Two of these brackets tie the fixed box of a way cover to a lathe bed, so 120 are made a year. Each starts from an M8 bolt whose axis is level and square to the travel; the underside of the box's deck, 1.5 mm stainless sheet, passes 95 mm straight above that bolt and rises at 30 degrees away from the operator. The bolts are 23 mm apart along the travel, a welding torch has to reach between the brackets, and each carries 35 N vertically in dripping coolant.

The bracket hangs from the deck, so it needs a foot that lies against the slope and a leg that drops plumb to the bolt. One 60 degree bend in 3 mm stainless does both. It is laser cut, folded and tumbled.

The width is 18 mm, which leaves 5 mm between the two for the torch. The foot is 25 mm long, measured up the slope to the corner. Even if only its far end held, 21.7 mm across from the bolt, the stress would be 35 × 21.7 / (18 × 3² / 6) = 28 MPa.

The leg has a 9 mm clearance hole and ends 9 mm below its centre. That is far from the bend, so the laser can cut the hole in the flat blank. The two lower corners are rounded to 2 mm.

CAD program (OpenSCAD, mm):

```openscad
// Lower tab 7. Its foot is welded under the deck of the fixed box
// X runs along the travel from the bracket's middle. Y (away from the operator) and Z (up) start at the front edge
// of the deck on the cover's largest box; the fixed box is the seventh, six steps inside it.
// The bolt hole is at Y 103, Z -65.

$fn = 96;

BOXES = 7;
STEP = 4;
SHEET = 1.5;
SLOPE = 30;
BEND_R = 4;  // inside radius
EDGE_R = 2;  // on corners that a hand meets
TAB_W = 18;
TAB_T = 3;
TAB_HOLE = 9;  // ISO 273 clearance for M8
LOWER_Y = 103;
LOWER_TIP = -74;
LOWER_HOLE_Z = -65;
LOWER_FOOT = 25;

eps = 0.01;

function at_y(y, above) = [y, y * tan(SLOPE) + above / cos(SLOPE)];

above = -STEP * (BOXES - 1) - SHEET - TAB_T / 2;  // middle of the foot's thickness
foot_end = at_y(LOWER_Y + LOWER_FOOT * cos(SLOPE), above);
mid_r = BEND_R + TAB_T / 2;
bend = at_y(LOWER_Y + mid_r, above - mid_r);  // centre of the bend

// One face of the sheet, from the tip to the end of the foot, with radius r at the bend
function face_line(r) = concat(
    [[bend[0] - r, LOWER_TIP - eps]],
    [for (i = [0 : 16]) let (a = 180 - i * (90 - SLOPE) / 16) bend + r * [cos(a), sin(a)]],
    [foot_end + (r - mid_r) * [-sin(SLOPE), cos(SLOPE)]]
);

module bent_section() {
    inside = face_line(BEND_R);
    outside = face_line(BEND_R + TAB_T);
    polygon(concat(outside, [for (i = [len(inside) - 1 : -1 : 0]) inside[i]]));
}

// Front view, with the rounded tip and the bolt hole
module outline() {
    difference() {
        hull() {
            for (x = [-1, 1] * (TAB_W / 2 - EDGE_R))
                translate([x, LOWER_TIP + EDGE_R]) circle(EDGE_R);
            translate([-TAB_W / 2, foot_end[1]]) square([TAB_W, TAB_T]);
        }
        translate([0, LOWER_HOLE_Z]) circle(d = TAB_HOLE);
    }
}

intersection() {
    rotate([90, 0, 90])
        linear_extrude(TAB_W + 2 * eps, center = true) bent_section();
    translate([0, foot_end[0] + TAB_T, 0]) rotate([90, 0, 0])
        linear_extrude(foot_end[0] - LOWER_Y + 2 * TAB_T) outline();
}
```
